- Closes the open side of a robot arm's hollow link, keeps out hosed water and stiffens the link against twist. 100 a year.
- The link's outline: eight-sided ends, 124 and 98 mm across flats, corners pointing along and across the link, centres 536 mm apart, with a 72 mm wide beam between. The ends' corners are rounded to 22 mm. From the corners that point across the link, straight necks run to the beam's edges, which they meet 73.1 mm from the larger end's centre and 59.0 mm from the smaller's, rounded to 30 mm. Its wall is 2 mm thick.
- M3 threads in the link's edge, from the larger end's centre (x along the link): (−59.5, 0), (0, ±59.5), (134, ±31), (268, ±31), (402, ±31), (536, ±46.5) and (582.5, 0).
- Behind the joint at the smaller end, leads stand up to 0.6 mm proud of the link's edge.
- The arm brushes past rubble and door frames, so nothing may catch.
- It is taken off to service the joint.

Nothing may catch, so the cover follows the link's outline exactly, its outer edge has a 1 mm chamfer, and the twelve M3 screws are countersunk. The heads' seats go 1.7 mm deep, which sets the thickness at 3 mm round the screws.

The seats also limit the chamfer. They are 6.7 mm wide, and at all but the larger end's three screws they would run into a 2 mm chamfer, by up to 0.6 mm, so that the heads' rims would stand bare and could catch. At 1 mm, over 0.3 mm of flat is left outside every seat.

Elsewhere that much metal isn't needed. I mill the inside down by 1.5 mm, leaving a 1.5 mm skin, a flat rim 4 mm wide for the sealant, and full thickness round each screw. The same recess gives the leads 0.9 mm to spare where they stand proud of the link.

It is milled from 6061 sheet on both sides and anodised. Screwed down all round, it turns the open shell into a closed box, which is what resists twist. The sealant stays soft, so the cover comes off again.

The model, in CadQuery:

```python
"""Lower cover."""

import math
import cadquery as cq

CLEAR = {2.5: 2.9, 3: 3.4, 4: 4.5, 5: 5.5, 6: 6.6, 8: 9}  # clearance holes
SUNK_HEAD = 2.24  # ISO 10642, times the thread
LOWER_L = 536
LINK_COVER = 3
LINK_CHAMFER = 1  # leaves a flat outside the screws' seats
LINK_HALF = 36
HEAD_FLAT = {25: 49, 32: 62}  # half the width across a link's eight-sided head
POCKET_R = 8.2


def polar(radius, degrees, centre=(0, 0)):
    return centre[0] + radius * math.cos(math.radians(degrees)), centre[1] + radius * math.sin(math.radians(degrees))


def pocket(shape, wall, pillars):
    """The room inside a shell: its outline less the wall and the pillars (x, y, r), with a cutter's corners."""
    discs = [
        cq.Face.makeFromWires(cq.Wire.makeCircle(r + wall + POCKET_R, cq.Vector(x, y, 0), cq.Vector(0, 0, 1)))
        for x, y, r in pillars
    ]
    middle = cq.Face.makeFromWires(shape.outerWire().offset2D(-wall - POCKET_R)[0]).cut(*discs)
    return max(middle.Faces(), key=lambda face: face.Area()).outerWire().offset2D(POCKET_R)[0]


def head_corners(size, x, way):
    """One end of a link: five corners of an octagon, and the necks to the beam. way: 1 at the far end."""
    r = HEAD_FLAT[size] / math.cos(math.pi / 8)
    corners = [(-r - 6, -LINK_HALF), *[polar(r, at) for at in range(-90, 91, 45)], (-r - 6, LINK_HALF)]
    return [(x + way * a, way * b) for a, b in corners]


def link_outline(size, length):
    corners = head_corners(size, 0, -1) + head_corners(25, length, 1)
    necks = cq.selectors.BoxSelector((1, -100, -1), (length - 1, 100, 1))
    return (
        cq.Sketch()
        .polygon([*corners, corners[0]])
        .vertices(necks)
        .fillet(30)
        .reset()
        .vertices(-necks)
        .fillet(22)
        .reset()
    )


def link_pillars(size, length):
    ends = [polar(HEAD_FLAT[size] - 2.5, at) for at in (90, 180, 270)] + [polar(HEAD_FLAT[25] - 2.5, at, (length, 0)) for at in (-90, 0, 90)]
    return ends + [(length * k / 4, way * (LINK_HALF - 5)) for k in (1, 2, 3) for way in (1, -1)]


shape = link_outline(32, LOWER_L)
screws = link_pillars(32, LOWER_L)

room = pocket(shape.faces().val(), 4, [(*at, 2) for at in screws])

result = (
    cq.Workplane("XY")
    .placeSketch(shape)
    .extrude(LINK_COVER)
    .faces(">Z")
    .edges()
    .chamfer(LINK_CHAMFER)
    .cut(cq.Workplane("XY").newObject([room]).toPending().extrude(1.5))
    .faces(">Z")
    .workplane(origin=(0, 0, LINK_COVER))
    .pushPoints(screws)
    .cskHole(CLEAR[3], SUNK_HEAD * 3, 90)
)
```
